- Gives an installer fixing points beside the place where cables come down to a ceiling-hung robot: ties, small sensors, a lamp. Up to 2 kg in all.
- It hangs on the front face of a level beam, 90 mm high. Datum: the beam's top edge, on this part's centre line.
- The beam has slots 22.5 and 67.5 mm below the datum, which take M6 sliding nuts.
- A cable duct runs down alongside, the edge of its lid 25 mm to the right of the centre line. The cables leave it 262 mm below the datum, and fixing points are wanted down to there.
- What will be fixed, and at what height, is decided on site.
- 2 a year.

Since nobody knows yet what will hang here, I use a length of 45 × 45 mm T-slot profile, which offers a slot on each free side at any height. Half its width is 22.5 mm, so it clears the duct by 2.5 mm.

It is sawn to 262 mm and ends level with the duct's mouth. Two 6.6 mm holes go right through, 22.5 and 67.5 mm from the top, one for each slot of the beam. With a screw in both slots the bar cannot swing.

The M6 cap screws go in from the front. Their 10 mm heads pass the 10.2 mm slot and seat on its floor, 14 mm down, so nothing stands out. A load of 2 kg is little for 6063 profile. The sawn ends and the holes are deburred, since hands and cables come near them; the anodised bar needs no other work.

CAD program (CadQuery, mm):

```python
"""Drop profile. z runs up from the middle of its lower end, and the front looks to -y; the brief's datum is at y = 22.5, z = 262."""

import cadquery as cq

CLEAR = {3: 3.4, 4: 4.5, 5: 5.5, 6: 6.6, 8: 9, 12: 13.5}
TAP_DRILL = {3: 2.5, 4: 3.3, 5: 4.2, 6: 5, 8: 6.8, 12: 10.2}
GRID, SLOT, LIP, SLOT_ROOM, SLOT_DEPTH, PROFILE_WALL, PROFILE_CORNER = 45, 10.2, 4.5, 20.2, 14, 2.5, 3
HALF = GRID / 2
DROP_L = 262
DROP_HOLES = [(0, DROP_L - HALF), (0, DROP_L - 3 * HALF)]

room = SLOT_ROOM / 2
flank = [(SLOT / 2 + 1, 1), (SLOT / 2 + 1, 0), (SLOT / 2, -1), (SLOT / 2, -LIP), (room, -LIP), (room, -10.2), (6.3, -SLOT_DEPTH)]
void = HALF - room - 2 * PROFILE_WALL
pitch = 2 * (HALF - PROFILE_WALL) - void
hole = CLEAR[6]

bar = (
    cq.Workplane("XY")
    .rect(GRID, GRID)
    .extrude(DROP_L)
    .edges("|Z")
    .fillet(PROFILE_CORNER)
)

# The T-slots, one in each side
slot = (
    cq.Workplane("XY", origin=(0, HALF, 0))
    .polyline([(-x, y) for x, y in flank] + flank[::-1])
    .close()
    .extrude(DROP_L)
)
for angle in (0, 90, 180, 270):
    bar = bar.cut(slot.rotate((0, 0, 0), (0, 0, 1), angle))

# The corner voids and the core
voids = cq.Workplane("XY").rarray(pitch, pitch, 2, 2).rect(void, void).extrude(DROP_L)
core = cq.Workplane("XY").circle(TAP_DRILL[12] / 2).extrude(DROP_L)
bar = bar.cut(voids).cut(core)

# The holes across, from front to back
across_y = (
    cq.Workplane("XZ")
    .pushPoints(DROP_HOLES)
    .circle(hole / 2)
    .extrude(HALF, both=True)
)

result = bar.cut(across_y)
```
